Each pivot of a scissor lift has a steel pin that stays fixed in one arm and turns in the next. Design the piece that holds the fixed end of the pin.

- Pin: 50 mm, ground to f7. It enters from one end face and continues from the other into the neighbouring arm.
- Arm: rectangular tube 100 mm wide, with a 90 mm hole through both walls; the piece is welded in there.
- Room along the pin: up to 10 mm beyond each side of the arm.
- A keeper plate 8 mm thick drops into a slot in the pin. It is held on the end face by two M8 screws, 20 mm to each side of the pin's axis and 29 mm above it.
- Worst load: 137 kN across the pin, at the outer end face.
- Quantity: 480 a year.

The pin is loaded at one end of its seat, so length matters most. With the force at the end face, peak pressure is four times the mean. Using the full 120 mm, that is 4 x 137,000 / (50 x 120) = 91 MPa, which S355 carries easily.

The piece is turned from hollow bar: 89.6 mm outside to slip into the 90 mm hole, and 50 mm inside. It passes through both walls of the arm and is welded at each, so the tube is not crushed between them. The bore and end faces are finished after welding, which would otherwise pull the seats out of line.

The wall is 19.8 mm thick. The keeper's screws lie 35 mm from the axis, almost in the middle of it, which leaves over 5 mm of steel on each side of the M8 threads. These are blind, 16 mm deep. Edges have a 1 mm chamfer to lead the pin in.

CAD program (build123d, mm):

```python
"""Pin boss. The pin's axis is Z, the keeper's end face lies on z = 0, and +Y is the brief's "above"."""

import math
from build123d import *

PITCH = {3: 0.5, 4: 0.7, 5: 0.8, 6: 1, 8: 1.25, 10: 1.5, 12: 1.75, 16: 2, 18: 1}  # coarse pitches, but a fine one for M18
DRILL_POINT = 118
BOSS_D = 89.6
PIN_BOSS_L = 120
PIN_D = 50
EDGE = 1
KEEPER_SCREWS = [(-20, 29), (20, 29)]


def blind_threads(size, depth, plane, points):
    """Tapped holes against the plane's normal; the tap drill goes three pitches deeper."""
    core, floor = (size - PITCH[size]) / 2, depth + 3 * PITCH[size]
    with BuildPart() as hole:
        with BuildSketch(Plane.XZ):
            Polygon((0, 0), (0, -floor - core / math.tan(math.radians(DRILL_POINT / 2))), (core, -floor), (core, -depth), (size / 2, -depth), (size / 2, 0), align=None)
        revolve(axis=Axis.Z)
    with Locations(*[plane.location * Pos(*p) for p in points]):
        add(hole.part, mode=Mode.SUBTRACT)


def ring(outside, inside, length, edge=0):
    with BuildPart() as sleeve:
        with BuildSketch():
            Circle(outside / 2)
            Circle(inside / 2, mode=Mode.SUBTRACT)
        extrude(amount=length)
        if edge:
            chamfer(sleeve.edges().filter_by(GeomType.CIRCLE), edge)
    return sleeve.part


with BuildPart() as boss:
    add(ring(BOSS_D, PIN_D, PIN_BOSS_L, EDGE))
    blind_threads(8, 16, Plane((0, 0, 0), x_dir=(-1, 0, 0), z_dir=(0, 0, -1)), KEEPER_SCREWS)

result = boss.part
```
